A robot's battery is changed after every match and must stay put when the robot hits a wall. This part locates it on the floor pan.

- Battery: 181 mm across the robot, 76 mm along it, 167 mm high, 5.9 kg.
- The pan is flat. Two M5 thumb screws enter it 106 mm either side of the battery's centre and 10 mm behind it. They pass through this part and through the feet of a strap that goes over the battery.
- The strap holds the battery down and sideways; this part must hold it fore and aft.
- To come out, the battery is lifted 58 mm and drawn backwards.
- A crash stops the robot at about 5.3 g, which makes 310 N.
- No sharp edge may touch the battery's case.

Annual need: one.

Fore and aft support needs two low walls joined by a floor that the strap's screws can clamp. One piece of 2 mm 5052 sheet gives that: laser-cut, with both long edges bent up. 5052 takes the 2 mm bend radius without cracking.

The lips stand 80 mm apart inside. The battery therefore has 2 mm on each side. The flat floor between the bends is 76 mm wide, so the battery's lower edges stand just where the bends begin; if it slides, an edge meets the smooth inside of a bend.

Each lip rises 28 mm, well below the 58 mm lift. If the battery tips and pushes at a lip's top edge, the moment is 310 x 26 = 8,060 N mm. Over 181 mm of 2 mm sheet that is 67 MPa, about a third of the yield.

Left square, as the laser cuts it, that top edge would press a sharp corner into the case of a tipping battery. Both edges along the top of each lip are therefore rounded to 0.5 mm, with a file, before the sheet is bent.

The tray is 232 mm long, so its floor runs past both ends of the battery and under the strap's feet. Two 5.5 mm holes there, 10 mm off centre, take the thumb screws. The same two screws hold tray, strap and battery, and no other fastening is needed.

CAD program (OpenSCAD, mm):

```openscad
/* Battery tray. */

$fn = 96;

eps = 0.01;
SHEET = 2;
CLEAR_5 = 5.5;  // clearance hole, M5 thread
BATTERY = [76, 181, 167];
TRAY_L = 232;
TRAY_LIP = 28;
STRAP_BOLT = 106;
STRAP_OFFSET = 10;
BEND_R = 2;
TRAY_ROUND = 0.5;  // along the top of each lip, where a tipping battery bears


// A hole up through the part, open at both ends.
module drill(at, d, depth) {
    translate([at[0], at[1], at[2] - eps])
        cylinder(d = d, h = depth + 2 * eps);
}

// One skin of the bent sheet, filled up to top; r is its radius at the bends.
module trough(r, top) {
    half = BATTERY[0] / 2;
    hull() {
        for (way = [-1, 1])
            translate([way * half, SHEET + BEND_R])
                circle(r);
        translate([-half - r, top - 1])
            square([2 * (half + r), 1]);
    }
}

module tray_section() {
    offset(r = TRAY_ROUND) offset(delta = -TRAY_ROUND)
        difference() {
            trough(BEND_R + SHEET, TRAY_LIP);
            trough(BEND_R, TRAY_LIP + 1);
        }
}

module tray() {
    difference() {
        rotate([90, 0, 90])
            linear_extrude(height = TRAY_L, center = true)
                tray_section();
        for (way = [-1, 1])
            drill([way * STRAP_BOLT, STRAP_OFFSET, 0], CLEAR_5, SHEET);
    }
}

tray();
```
